- Hose connection through which a vacuum oven is refilled with air or inert gas.
- Hose: 3/8 inch (9.5 mm) bore, pushed on by hand from behind the oven. It must not slip off when tugged.
- Cover: steel sheet 1.2 mm thick with a round hole of 12.5 mm. Its outer face is the datum.
- Inner line: 6 x 1 mm tube on the hole's axis, ending 21 mm in front of the datum. It is secured by a DIN 2353 light-series union nut, M12 x 1.5, with a cutting ring.
- The connection must not turn in the cover while that nut is tightened.
- Gas near atmospheric pressure; a valve further on holds the vacuum.
- Quantity: 1,500 a year.

The hose has to go on by hand and stay on. Three barbs at 7 mm pitch rise from a 9.5 mm root to 11.2 mm crests, so they stretch the hose by 1.7 mm. Each slopes gently toward the tip and steeply toward the cover, so the hose slides on more easily than off. The tip narrows to 9 mm to start it.

An 18 mm collar, 4 mm thick, stops the hose and seats on the cover round the 12.5 mm hole. Two flats on it, 16 mm apart, take a spanner.

Inward runs an M12 x 1.5 thread, 28 mm long, for a panel nut and the union nut. Its 3 mm relief at the collar lets the panel nut clamp thin sheet. A 24° cone closes the cutting ring on the tube, and a 4 mm bore carries on the tube's own.

All of this is round except the flats, so it is turned from stainless 304 bar.

The model, in FreeCAD:

```python
"""Vent barb."""

from math import radians, tan

import FreeCAD as App
import Part
from FreeCAD import Vector

BIG_TUBE = 10
SMALL_TUBE = 6
TUBE_WALL = 1
PORT_THREAD_L, SOCKET_L, CONE_ANGLE, CONE_MOUTH = 28, 7, 24, {SMALL_TUBE: 8.1, BIG_TUBE: 12.3}  # DIN 2353
BARB_FLATS = 16
BARB_ROOT, BARB_CREST, BARB_PITCH, BARB_COLLAR, BARB_COLLAR_H, BARB_OUT = 9.5, 11.2, 7, 18, 4, 29  # for 3/8 inch hose


def turned(outside, inside):
    """A round piece from its outside and its bore, both as (diameter, z) from the same end."""
    points = [Vector(0, d / 2, z) for d, z in outside + inside[::-1]]
    profile = Part.Face(Part.makePolygon(points + points[:1]))
    return profile.revolve(Vector(0, 0, 0), Vector(0, 0, 1), 360)


def bulkhead(tube_d):
    """Outside and bore of a port's inner end: DIN 2353 light series, M16 x 1.5 for tube 10 and M12 x 1.5 for tube 6."""
    d, end, mouth, socket = tube_d + 6, -PORT_THREAD_L, CONE_MOUTH[tube_d], tube_d + 0.1
    cone = (mouth - socket) / 2 / tan(radians(CONE_ANGLE / 2))  # squeezes the cutting ring into the tube
    return ([(d - 2.4, end), (d, end + 1.2), (d, -3), (d - 2.2, -3), (d - 2.2, 0)],
            [(mouth, end), (socket, end + cone), (socket, end + SOCKET_L), (tube_d - 2 * TUBE_WALL, end + SOCKET_L)])


def with_flats(port, flats, length):
    for y in (-flats / 2 - 4, flats / 2):
        port = port.cut(Part.makeBox(flats, 4, length, Vector(-flats / 2, y, 0)))
    return port


BARBS = [(BARB_COLLAR, 0), (BARB_COLLAR, BARB_COLLAR_H), (BARB_ROOT, BARB_COLLAR_H)] + [
    point for k in (3, 2, 1) for point in ((BARB_ROOT, BARB_OUT - k * BARB_PITCH), (BARB_CREST, BARB_OUT - k * BARB_PITCH + 1))] + [(BARB_ROOT - 0.5, BARB_OUT)]

outside, bore = bulkhead(SMALL_TUBE)

result = with_flats(turned(outside + BARBS, bore + [(bore[-1][0], BARB_OUT)]), BARB_FLATS, BARB_COLLAR_H)
Part.show(result)
```
